- Job: the outer skin of a prosthetic knee and shin. It hides and pads the mechanism, is knelt on, and comes off for service.
- Datum: centre of the knee axle; x forward, y sideways, z up, mm.
- Frame inside, as x range and half width: z = 0: -38 to 35, 30; -100: -55 to 33, 33; -140: -49 to 31, 31; -175: -39 to 28, 28; -215: -27 to 24, 24; -242: round, 45 across. From z = -192 down, a spine 24 wide runs behind it, out to x = -33 at its top and -29 at its foot.
- Axle caps, both sides, out to y = ±35: outline of a 13 radius about the axle and a 7 radius 17 ahead of it.
- Hard shin shield, 2.4 thick, from z = -33 to -236, with a tongue 20 wide and 6 long below.
- Rear closure plate 42 x 13 x 2 at z = -133, with hooks at y = ±13.
- Charging door in the frame's rear: 20 x 26 about z = -168, to stay within reach.
- The thigh part folds back by 130°.
- Room: 135 front to back, 105 across. Rain and knocks. 4,000 a year.

Kneeling and removal both ask for something soft, so the cover is one TPU moulding with a basic wall of 2.4 mm. A 0.8 mm seam down the back lets it spread round the frame; the closure plate hooks across it.

Rings inside snap over the two axle caps and fix the height. Six ribs at the rear and two at the foot reach to 0.1 mm from the frame, so the thin wall does not flap.

The kneecap steps forward to about x = 54. Behind it are hexagonal cells, 5.9 across with 1.5 webs and up to 12.5 deep. They give a cushion and avoid a thick lump that would sink as it cools. They do not reach far enough, though: on both sides of them the shoulder is solid from x = 36 to 43, so 7 mm thick, and the pads over the axle are up to 7.7 mm thick. As drawn, both will sink. Before the mould is made, both must be hollowed from inside to the basic 2.4 mm.

The shield lies in a recess 3 mm below the skin, on a ledge up to 9 mm wide, so knocks do not catch its edge. The upper rear is cut away for bending, and a window from z = -152 to -214 leaves the charging door free.

The part in build123d (millimetres):

```python
"""Cover. Soft polyurethane: it opens down the back to go round the frame."""

import math
from bisect import bisect
from functools import cache
from itertools import accumulate
from build123d import *

FORWARD = (1, 0, 0)
BACK = (-1, 0, 0)
SIDES = (-1, 1)
LEAD = 0.5  # depth of the seam's narrow lip, and room round the shield's edge under the kneecap
BOND = 0.1  # clearance to the parts it meets; nothing here is glued
DRAFT = 1  # of moulded walls, in degrees


def polar(radius, degrees, centre=(0, 0)):
    return centre[0] + radius * math.cos(math.radians(degrees)), centre[1] + radius * math.sin(math.radians(degrees))


COVER_ROWS = ((-271, -41, 34, 32, -0.05, 2.2), (-245, -43, 34, 33, -0.08, 2.2), (-188, -51, 38, 38, -0.12, 2.2), (-150, -59, 42, 43, -0.15, 2.3),
              (-117, -64, 46, 45, -0.15, 2.3), (-80, -61, 49, 44, -0.12, 2.4), (-40, -52, 50, 40, -0.08, 2.8), (0, -46, 52, 39, -0.06, 3), (25, -46, 52, 39, -0.06, 3))
FRAME_ROWS = ((-244, -22.5, 22.5, 22.5, 0, 2),
              (-215, -27, 24, 24, -0.03, 2.1), (-175, -39, 28, 28, -0.08, 2.2), (-140, -49, 31, 31, -0.1, 2.3), (-100, -55, 33, 33, -0.1, 2.4),
              (-70, -52, 34, 32, -0.06, 2.5), (-35, -43, 34, 30, 0, 2.8), (0, -38, 35, 30, 0, 3), (17, -38, 35, 30, 0, 3))
CAP_R = 13
CAP_TIP_X = 17
CAP_TIP_R = 7
CAP_OUT = 35
COVER_WALL, COVER_SEAM, SEAM_BEVEL = 2.4, 0.8, 30  # the seam opens inward
COVER_PROFILE = ((70, 12), (12, 23, 70), (-23, 14, 18), (-11, -34, 14), (-41, -72, 120), (-59, -104, 8), (-90, -130), (-90, -290), (70, -290))  # domed over the knee
COVER_EDGE, RIM_DEPTH, RIM_W = 5, 5.6, 3.4  # the edge is rounded, and rolls inward into a rim
SHIELD_TOP, SHIELD_LOW = -33, -236
SHIELD_EDGE = ((70, SHIELD_TOP), (34, SHIELD_TOP, 10), (2, -77, 150), (-12, -108, 50), (0, -226, 12), (24, SHIELD_LOW, 30), (70, SHIELD_LOW))
SHIELD_SUNK, SHIELD_T, SHIELD_GAP, LEDGE_LAP = 3, 2.4, 0.3, 9
SHIELD_SEAT = SHIELD_SUNK + SHIELD_T + BOND
SHIELD_TONGUE_W, SHIELD_TONGUE_L = 20, 6  # it tucks behind the collar, as the shield's top does behind the kneecap
BEVEL_WIDE, BEVEL_NARROW, BEVEL_WAY = 9, 1.5, Vector(BACK).rotate(Axis.Y, 40)  # the facet round the shield is widest where the edge faces this way
PAD_R, PAD_TIP_X, PAD_TIP_R, PAD_ROOT, PAD_FLANK = 16.5, 25, 8, 36.2, 35
PAD_Y, PAD_CREST_X, PAD_CROWN_R, DIMPLE_R, DIMPLE_Y = 42.8, -10, 105, 4, 40.8
SHOULDER_X, KNEECAP_X, KNEECAP_R, KNEECAP_LEAN, KNEECAP_EDGE = 43, 53, 110, 3.5, 3
KNEECAP_ROOT, KNEECAP_FACE = ((24, -40, 14), (28, 17.5, 8)), ((14, -36, 8), (18.5, 13.5, 5))  # y, z
HONEYCOMB_X, HONEYCOMB_Z, HONEYCOMB_DEPTHS, CELL_PITCH, CELL_WEB = 36, -9, (12.5, 12.5, 11, 6), 7.4, 1.5  # the cells get shallower toward the flanks
CAP_RING_Y, CAP_RING_R, CAP_RING_TIP_R = 32, 17, 9  # a ring snaps over each axle cap
REAR_WINDOW = ((-22, -152, 6), (-11, -214, 6), (11, -214, 6), (22, -152, 6))  # y, z
COVER_RIBS, COVER_RIB_T = (-118, -146, -165, -178, -191, -204), 1.6
COLLAR_RIBS = (-234, -240)  # they bear on the frame's foot
CLOSURE_Z, CLOSURE_H, CLOSURE_L, CLOSURE_T, CLOSURE_PAD_X, NAIL_ROOM = -133, 13, 42, 2, -45, 7
HOOK_Y = 13
HOOK_CATCH_X = -53
HOOK_L = 8
HOOK_W = 8
HOOK_T = 1.4
BARB = 0.8


@cache
def row_at(rows, z):
    """The section at height z, on smooth curves through the rows that never overshoot them."""
    k = min(max(bisect([row[0] for row in rows], z) - 1, 0), len(rows) - 2)
    step = rows[k + 1][0] - rows[k][0]
    t, sizes = (z - rows[k][0]) / step, []
    for i in range(1, 6):
        before, here, after = ((rows[j + 1][i] - rows[j][i]) / (rows[j + 1][0] - rows[j][0]) for j in (max(k - 1, 0), k, min(k + 1, len(rows) - 2)))
        start, end = (2 * here * other / (here + other) if here * other > 0 else 0 for other in (before, after))
        sizes.append(rows[k][i] + step * t * (start + t * (3 * here - 2 * start - end + t * (start + end - 2 * here))))
    return sizes


def on_skin(rows, z, turn, inset=0):
    """The point of a skin at height z, turn degrees round from the front, or of the surface that lies inset below it."""
    if inset:
        above = z
        for _ in range(3):
            normal = skin_normal(rows, above, turn)
            above = z + inset * normal.Z
        x, y, _ = on_skin(rows, above, turn) - normal * inset
        return Vector(x, y, z)
    back, front, half, egg, full = row_at(rows, z)
    along, sideways = polar(1, turn)
    reach = (abs(along) ** full + abs(sideways) ** full) ** (-1 / full)
    return Vector((back + front + reach * along * (front - back)) / 2, half * reach * sideways * (1 + egg * reach * along), z)


def skin_normal(rows, z, turn):
    return (on_skin(rows, z, turn + 1) - on_skin(rows, z, turn - 1)).cross(on_skin(rows, z + 3, turn) - on_skin(rows, z - 3, turn)).normalized()


def loop(points):
    """A smooth closed line through points."""
    return Wire([Edge.make_spline(points, periodic=True, parameters=list(range(len(points) + 1)))])


def jointed_loop(points, step=4):
    """The same in short stretches, which meet smoothly at every step-th point."""
    ring = [*points, *points[:2]]
    ways = [ring[k + 1] - points[k - 1] for k in range(len(points) + 1)]
    return Wire([Edge.make_spline(ring[k:k + step + 1], tangents=[ways[k], ways[k + step]]) for k in range(0, len(points), step)])


def skin_ring(rows, z, inset=0, points=32):
    return loop([on_skin(rows, z, 180 + 360 * k / points, inset) for k in range(points)])


@cache
def skin(rows, inset=0, low=None, high=None, levels=22, thinning=0):
    """The solid inside a skin, lofted through evenly spread sections. On the way up the inset falls by thinning."""
    low, high = rows[0][0] if low is None else low, rows[-1][0] if high is None else high
    fine = [on_skin(rows, low + (high - low) * k / 400, 0) for k in range(401)]
    run = list(accumulate((b - a).length for a, b in zip(fine, fine[1:])))
    heights = [fine[bisect(run, run[-1] * k / levels)].Z for k in range(levels)] + [high]
    return Solid.make_loft([skin_ring(rows, z, inset - thinning * (z - low) / (high - low)) for z in heights])


def outline(corners, plane=Plane.XY, grow=0):
    """A polygon whose corners are rounded by their third number."""
    with BuildSketch() as sketch:
        with BuildLine():
            Polyline([corner[:2] for corner in corners], close=True)
        make_face()
        for x, y, radius in (corner for corner in corners if len(corner) == 3):
            fillet(sketch.vertices().sort_by_distance((x, y, 0))[0], radius)
        if grow:
            offset(amount=grow)
    return plane * sketch.sketch


def both_sides(edge):
    """The corners of an outline that is symmetric about x, from those of one edge."""
    return [*((x, -y, *radius) for x, y, *radius in edge), *edge[::-1]]


def across(corners, grow=0, plane=Plane.XZ, width=300):
    """An outline drawn right through the leg."""
    with BuildPart() as prism:
        extrude(outline(corners, plane.offset(-width / 2), grow), width, dir=plane.z_dir)
    return prism.part


def teardrop(radius, tip_x, tip_r, plane=Plane.XY):
    flank = math.degrees(math.acos((radius - tip_r) / tip_x))
    with BuildSketch(plane) as sketch:
        with BuildLine():
            heel = CenterArc((0, 0), radius, flank, 360 - 2 * flank)
            tip = CenterArc((tip_x, 0), tip_r, -flank, 2 * flank)
            Line(heel @ 1, tip @ 0)
            Line(tip @ 1, heel @ 0)
        make_face()
    return sketch.sketch


def side_plane(side, y, x=0, z=0):
    """A plane that faces outward on that side of the leg."""
    return Plane((x, side * y, z), x_dir=FORWARD, z_dir=(0, side, 0))


def block(xs, ys, zs, mode=Mode.ADD):
    """Feature: a box between two values on each axis."""
    with Locations((sum(xs) / 2, sum(ys) / 2, sum(zs) / 2)):
        Box(abs(xs[1] - xs[0]), abs(ys[1] - ys[0]), abs(zs[1] - zs[0]), mode=mode)


def cover_skin(inset):
    return skin(COVER_ROWS, inset, COVER_ROWS[0][0] - inset / 4)


def shield_recess(inset):
    """The shield's seat with the facet that rises round it, or what lies inset below them."""
    seat = (cover_skin(SHIELD_SEAT) & across(SHIELD_EDGE)).faces().sort_by(SortBy.AREA)[-1]
    rim, feet, ridges = seat.outer_wire(), [], []
    for t in (k / 96 for k in range(96)):
        foot = rim @ t
        normal = seat.normal_at(foot)
        outward = (rim % t).cross(normal)
        width = BEVEL_NARROW + (BEVEL_WIDE - BEVEL_NARROW) * max(0, outward.dot(BEVEL_WAY))
        slope = outward * width + normal * SHIELD_SEAT
        foot += (outward * SHIELD_SEAT - normal * width).normalized() * inset - slope * inset / 8
        feet.append(foot - slope * 0.25)
        ridges.append(foot + slope * 1.6)
    with BuildPart() as recess:
        add(cover_skin(inset - 1.2))
        add(cover_skin(SHIELD_SEAT + inset), mode=Mode.SUBTRACT)
        split(bisect_by=Shell.make_loft([jointed_loop(feet), jointed_loop(ridges)], ruled=True), keep=Keep.BOTH)
    return recess.solids().sort_by(Axis.X)[-1]


def shield_tongue(grow=0):
    with BuildPart() as tongue:
        half = SHIELD_TONGUE_W / 2 + grow
        extrude(outline(((-half, SHIELD_LOW + 2), (-half, SHIELD_LOW - SHIELD_TONGUE_L - grow, 2), (half, SHIELD_LOW - SHIELD_TONGUE_L - grow, 2), (half, SHIELD_LOW + 2)), Plane.YZ), 60, dir=FORWARD)
    return tongue.part


def kneecap():
    """A crowned panel that steps out of the cover's front; its lower edge hangs over the shield."""
    with BuildPart() as panel:
        loft([outline((*corners, *((-y, *rest) for y, *rest in corners[::-1])), Plane.YZ.offset(x)) for corners, x in ((KNEECAP_ROOT, SHOULDER_X - 3), (KNEECAP_FACE, KNEECAP_X + 1))], ruled=True)
        with Locations(Pos(KNEECAP_X - KNEECAP_R, 0, 0) * Rot(0, KNEECAP_LEAN, 180)):
            Cylinder(KNEECAP_R, 120, mode=Mode.INTERSECT)
        fillet(panel.faces().filter_by(GeomType.CYLINDER).edges(), KNEECAP_EDGE)
        add(cover_skin(SHIELD_SUNK - SHIELD_GAP) & across(SHIELD_EDGE, grow=LEAD), mode=Mode.SUBTRACT)
    return panel.part


def pivot_pad(side):
    """It stands out at the axle, and runs out into the cover ahead."""
    with BuildPart() as pad:
        extrude(teardrop(PAD_R, PAD_TIP_X, PAD_TIP_R, side_plane(side, PAD_ROOT)), PAD_Y - PAD_ROOT + 1, dir=(0, side, 0), taper=PAD_FLANK)
        with Locations((PAD_CREST_X, side * (PAD_Y - PAD_CROWN_R), 0)):
            Cylinder(PAD_CROWN_R, 60, mode=Mode.INTERSECT)
        with Locations((0, side * (DIMPLE_Y + DIMPLE_R), 0)):
            Sphere(DIMPLE_R, mode=Mode.SUBTRACT)
    return pad.part


def honeycomb():
    """The cells behind the kneecap."""
    cells = []
    for y, z, _ in (place.position for place in HexLocations(CELL_PITCH / 2, 2 * len(HONEYCOMB_DEPTHS) - 1, 6).local_locations):
        with BuildPart() as cell:
            with BuildSketch(Plane.YZ.offset(HONEYCOMB_X)), Locations((y, z + HONEYCOMB_Z)):
                RegularPolygon((CELL_PITCH - CELL_WEB) / 2, 6, major_radius=False)
            extrude(amount=HONEYCOMB_DEPTHS[round(abs(y) / CELL_PITCH)], taper=DRAFT)
        cells.append(cell.part)
    return cells


def closure_hooks():
    """Where the hooks catch: z runs forward, and x to the closure's middle."""
    return [Plane((HOOK_CATCH_X, side * HOOK_Y, CLOSURE_Z), x_dir=(0, -side, 0), z_dir=FORWARD).location for side in SIDES]


def closure_slot():
    """With a chamfered mouth, and room for the hook to spring aside."""
    back = -HOOK_T - BARB - 0.2
    return across(((back, 1), (back, -HOOK_L - 1), (2, -HOOK_L - 1), (BOND, 4.5 - HOOK_L), (BOND, 1)), width=HOOK_W + 0.6)


def rear_seam():
    lip = (LEAD, COVER_SEAM / 2)
    section = both_sides(((-3, COVER_SEAM / 2), lip, polar(15, SEAM_BEVEL, lip)))
    return Solid.make_loft([Wire.make_polygon([on_skin(COVER_ROWS, z, 180) + corner for corner in section]) for z in range(COVER_ROWS[0][0] - 4, -90, 20)])


def cover_outside():
    with BuildPart() as closure_recess:
        block((-90, -40), (-CLOSURE_L / 2 - 0.4, CLOSURE_L / 2 + NAIL_ROOM), (CLOSURE_Z - CLOSURE_H / 2 - 0.4, CLOSURE_Z + CLOSURE_H / 2 + 0.4))
        add(cover_skin(CLOSURE_T + BOND), mode=Mode.SUBTRACT)
    with BuildPart() as outside:
        add(cover_skin(0))
        add(across(COVER_PROFILE), mode=Mode.INTERSECT)
        fillet(outside.faces().sort_by(SortBy.AREA)[-1].edges().filter_by(lambda edge: edge.bounding_box().min.Z > CLOSURE_Z), COVER_EDGE)
        add([shield_recess(0), closure_recess.part], mode=Mode.SUBTRACT)
        block((SHOULDER_X, 70), (-50, 50), (SHIELD_TOP + 1, 30), Mode.SUBTRACT)
        add([kneecap(), *(pivot_pad(side) for side in SIDES)])
    return outside.part


def cover_room():
    """The room inside the cover, less its rim, ledge, ribs and rings."""
    with BuildPart() as ribs:
        for z in (*COVER_RIBS, *COLLAR_RIBS):
            block((-80, -18) if z in COVER_RIBS else (-16, 2), (-60, 60), (z - COVER_RIB_T / 2, z + COVER_RIB_T / 2))
        for side in SIDES:
            block((-80, HOOK_CATCH_X), (side * (HOOK_Y - 2.5), side * (HOOK_Y + 4)), (CLOSURE_Z - CLOSURE_H / 2, CLOSURE_Z + CLOSURE_H / 2))
        add(skin(FRAME_ROWS, -BOND), mode=Mode.SUBTRACT)
        for side in SIDES:
            for radius, tip_r, mode in ((CAP_RING_R, CAP_RING_TIP_R, Mode.ADD), (CAP_R + 2 * BOND, CAP_TIP_R + 2 * BOND, Mode.SUBTRACT)):
                extrude(teardrop(radius, CAP_TIP_X, tip_r, side_plane(side, CAP_RING_Y)), 10, dir=(0, side, 0), mode=mode)
    with BuildPart() as closure_pad:
        block((-90, CLOSURE_PAD_X), (-60, 60), (CLOSURE_Z - 9, CLOSURE_Z + 9))
        add(cover_skin(COVER_WALL + CLOSURE_T), mode=Mode.SUBTRACT)
    with BuildPart() as rim:
        block((-80, 60), (-60, 60), (CLOSURE_Z, 40))
        add([across(COVER_PROFILE, grow=-RIM_W), cover_skin(RIM_DEPTH)], mode=Mode.SUBTRACT)
        block((HONEYCOMB_X, 60), (-60, 60), (SHIELD_TOP - COVER_WALL, 40))
    with BuildPart() as room:
        add(cover_skin(COVER_WALL))
        for backing in (shield_recess(COVER_WALL), rim.part, closure_pad.part, ribs.part):
            add(backing, mode=Mode.SUBTRACT)
        extrude(teardrop(CAP_R + 2 * BOND, CAP_TIP_X, CAP_TIP_R + 2 * BOND, Plane.XZ), CAP_OUT + BOND, both=True)
        add(honeycomb())
    return room.part


with BuildPart() as tongue_slot:
    add(shield_tongue(SHIELD_GAP))
    add(cover_skin(SHIELD_SUNK - SHIELD_GAP), mode=Mode.INTERSECT)
    add(cover_skin(SHIELD_SEAT + SHIELD_GAP), mode=Mode.SUBTRACT)
with BuildPart() as cover:
    add(cover_outside())
    add(cover_room(), mode=Mode.SUBTRACT)
    add([across(SHIELD_EDGE, grow=-LEDGE_LAP), tongue_slot.part, *(place * closure_slot() for place in closure_hooks())], mode=Mode.SUBTRACT)
    extrude(outline(REAR_WINDOW, Plane.YZ), 90, dir=BACK, mode=Mode.SUBTRACT)
    add(rear_seam(), mode=Mode.SUBTRACT)

result = cover.part
```
